Joins a prosthetic hand to the wearer's wrist unit.
- Below: a 1/2-20 UNF hole in a flat face 46 mm across. The hand must seat on metal, not on its rubber.
- Above: the flat foot of the hand's frame, 16 mm wide and 4.8 mm above the rubber wrist face, in a round recess of 31.2 mm.
- A 5/16-24 UNF screw comes down through the frame; its tip ends 14.3 mm below the foot. A cord runs through it to a ring 6.2 mm across and 4.5 mm long, which bears on that tip and must stay inside this part.
- A 2.5 × 8 mm spring pin, 13.3 mm off the axis, stops it turning on the frame.
- An O-ring, 12.29 × 3.53 mm, rubs on the wrist unit to keep the hand from working loose.
- Load: 11.1 N m of tipping. Daily washing. Low mass matters.
- 400 a year.

Tipping decides the shape. A thread alone would rock under 11.1 N m, so a flange 31 mm across bears on the wrist unit. It is 5.1 mm thick in a 4.8 mm recess and so stands 0.3 mm proud of the rubber. Seated with 6 N m, its rim should hold about 13 N m before it lifts, an estimate to be tested.

Behind the thread, a rounded relief of 11 mm diameter lets the flange come right down. The O-ring sits in a groove 2.5 mm deep, squeezed by (3.53 − 2.5)/3.53 = 29%.

Inside, an 8.1 mm bore pilots the screw, a thread holds it, and a second 8.1 mm bore, 4.5 mm deep, houses the ring. The pin hole goes through the flange's rim.

It is turned from 7075-T6, with the seat and both threads in one chucking so that they run true. Hard anodising protects it from wear and soap. A hollow aluminium stud is light, but a fall can bend it.

The model, in CadQuery:

```python
"""Wrist stud. Its origin lies in the seat of its flange."""

import cadquery as cq

STUD_D = 12.7
STUD_L = 14
NECK_D, NECK_L, NECK_R = 11, 2.5, 1  # a rounded relief, which lets the flange seat on a flat wrist
STUD_LEAD = 0.9
STUD_BORE, STUD_PILOT_L, STUD_MOUTH_L = 8.1, 4.5, 4.5  # pilots the wrist screw at the top, and houses the crimp ring at the end
FLANGE_D = 31
FLANGE_T = 5.1
GROOVE_BORE, GROOVE_W, GROOVE_DEPTH = 12.8, 4.76, 2.5  # seated, the ring is squeezed 29% and fills 82% of it
PIN_D = 2.5
PIN_X = 13.3
TIE_D = 7.94
BREAK = 0.3  # lead-in of small parts

flange = cq.Workplane("XY").circle(FLANGE_D / 2).extrude(FLANGE_T).edges("%CIRCLE").chamfer(BREAK)
shank = cq.Workplane("XY").circle(STUD_D / 2).extrude(-STUD_L).faces("<Z").edges().chamfer(STUD_LEAD)

neck_profile = (
    cq.Sketch()
    .push([(NECK_D / 2 + NECK_L, -NECK_L / 2)])
    .rect(2 * NECK_L, NECK_L)
    .reset()
    .vertices()
    .fillet(NECK_R)
    .reset()
)
neck = cq.Workplane("XZ").placeSketch(neck_profile).revolve(360, (0, 0), (0, 1))
groove = (
    cq.Workplane("XZ")
    .moveTo((GROOVE_BORE + GROOVE_W) / 2, (GROOVE_DEPTH - NECK_R) / 2)
    .rect(GROOVE_W, GROOVE_DEPTH + NECK_R)
    .revolve(360, (0, 0), (0, 1))
    if False
    else cq.Workplane("XZ")
    .moveTo(GROOVE_BORE / 2 + GROOVE_W / 2, (GROOVE_DEPTH - NECK_R) / 2)
    .rect(GROOVE_W, GROOVE_DEPTH + NECK_R)
    .revolve(360, (0, 0), (0, 1))
)

stud = (
    flange.union(shank)
    .cut(neck)
    .cut(groove)
    .faces("<Z")
    .workplane(origin=(0, 0, -STUD_L))
    .cskHole(STUD_BORE, STUD_BORE + 2 * BREAK, 90, depth=STUD_MOUTH_L)
    .faces(">Z")
    .workplane(origin=(0, 0, FLANGE_T))
    .cskHole(STUD_BORE, STUD_BORE + 2 * BREAK, 90, depth=STUD_PILOT_L)
    .faces(">Z")
    .workplane(origin=(0, 0, FLANGE_T))
    .hole(TIE_D)
    .faces(">Z")
    .workplane(origin=(0, 0, FLANGE_T))
    .pushPoints([(PIN_X, 0)])
    .hole(PIN_D)
)

result = stud
```
